Two equal packs of this sheet form the core of a servo motor's rotor, each 20 mm long and carrying ten magnets.

- Magnets: 21 mm wide, with undersides curved to 38 mm radius, glued on at 36° pitch. The core must set their places.
- Shaft: knurled seat 32.05 mm across, with a keyway 3.05 mm wide whose floor is 14.5 mm from the axis. The packs are pressed on.
- The stator has twelve teeth. To smooth the torque, the two packs' magnet rows must be offset by half a cogging period, using one sheet design and one keyway.
- Sheets must hold together as a pack before pressing.
- Peak torque: 13.8 N m over both packs.
- Outside room: the stator's bore is 84 mm.
- Needed: 3,200,000 a year.

Ten poles against twelve teeth cog 60 times a turn, every 6°, so the rows need a 3° offset. The sheet has its poles 1.5° off the tab in its bore. With one pack turned over on the same keyway, the offsets add to 3°, and one die serves both packs.

The sheet is 0.5 mm M400-50A, stamped in a progressive die. Its outside is 76 mm, to match the magnets. Ten ribs, 2.4 mm wide and 0.8 mm high, stand between them and leave about 0.1 mm each side for glue.

The 32 mm bore is tight on the knurl, which carries the torque. The tab, 3 mm wide and 1.2 mm high, only sets the angle and stays 0.3 mm off the keyway's floor.

Three pegs, half-sheared by 0.25 mm, press into the pits of the next sheet. The pack leaves the die in one piece, without welding. With pegs in every sheet, though, those of a pack's first sheet would lock it to the pack stamped before. In that one sheet of each 40, the die switches in punches that pierce the three places right through, as 3 mm holes, and the second sheet's 3.02 mm pegs grip in them. The program draws the sheet with pegs, or the first sheet if `FIRST_OF_PACK` is set to `True`.

CAD program (CadQuery, mm):

```python
"""Rotor lamination."""

import math
import cadquery as cq

THREE_WAYS = (60, 180, 300)
SHEET = 0.5
POLES = 10
ROW_SKEW = 3
CORE_D = 76
CORE_BORE = 32
POLE_RIB_W = 2.4
POLE_RIB_H = 0.8
TAB_W = 3
TAB_H = 1.2
INTERLOCK_D = 3
INTERLOCK_H = 0.25
INTERLOCK_TIGHT = 0.02
INTERLOCK_R = 26
FIRST_OF_PACK = False  # True draws the first sheet of each 40
ON_FLOOR = (True, True, False)


def polar(radius, angle):
    return radius * math.cos(math.radians(angle)), radius * math.sin(math.radians(angle))


INTERLOCKS = [polar(INTERLOCK_R, a) for a in THREE_WAYS]

# ribs that place the magnets
rib = cq.Workplane("XY").box(2 * POLE_RIB_H, POLE_RIB_W, SHEET, centered=ON_FLOOR).edges("|Z").fillet(0.3)
ribs = (
    cq.Workplane("XY")
    .polarArray(CORE_D / 2, 180 / POLES + ROW_SKEW / 2, 360, POLES)
    .eachpoint(lambda loc: rib.val().moved(loc))
)

# tab for the shaft's keyway
tab = (
    cq.Workplane("XY")
    .box(2 * TAB_H, TAB_W, SHEET, centered=ON_FLOOR)
    .edges("|Z")
    .fillet(0.3)
    .translate((CORE_BORE / 2, 0, 0))
)

lamination = (
    cq.Workplane("XY")
    .circle(CORE_D / 2)
    .circle(CORE_BORE / 2)
    .extrude(SHEET)
    .union(ribs)
    .union(tab)
)

if FIRST_OF_PACK:  # pierced through, as pegs would lock it to the pack stamped before
    lamination = lamination.pushPoints(INTERLOCKS).circle(INTERLOCK_D / 2).cutBlind(SHEET)
else:  # half-sheared pegs, which the die presses into the pits of the next sheet
    lamination = (
        lamination.pushPoints(INTERLOCKS)
        .circle((INTERLOCK_D + INTERLOCK_TIGHT) / 2)
        .extrude(SHEET + INTERLOCK_H)
        .pushPoints(INTERLOCKS)
        .circle(INTERLOCK_D / 2)
        .cutBlind(INTERLOCK_H)
    )

result = lamination
```
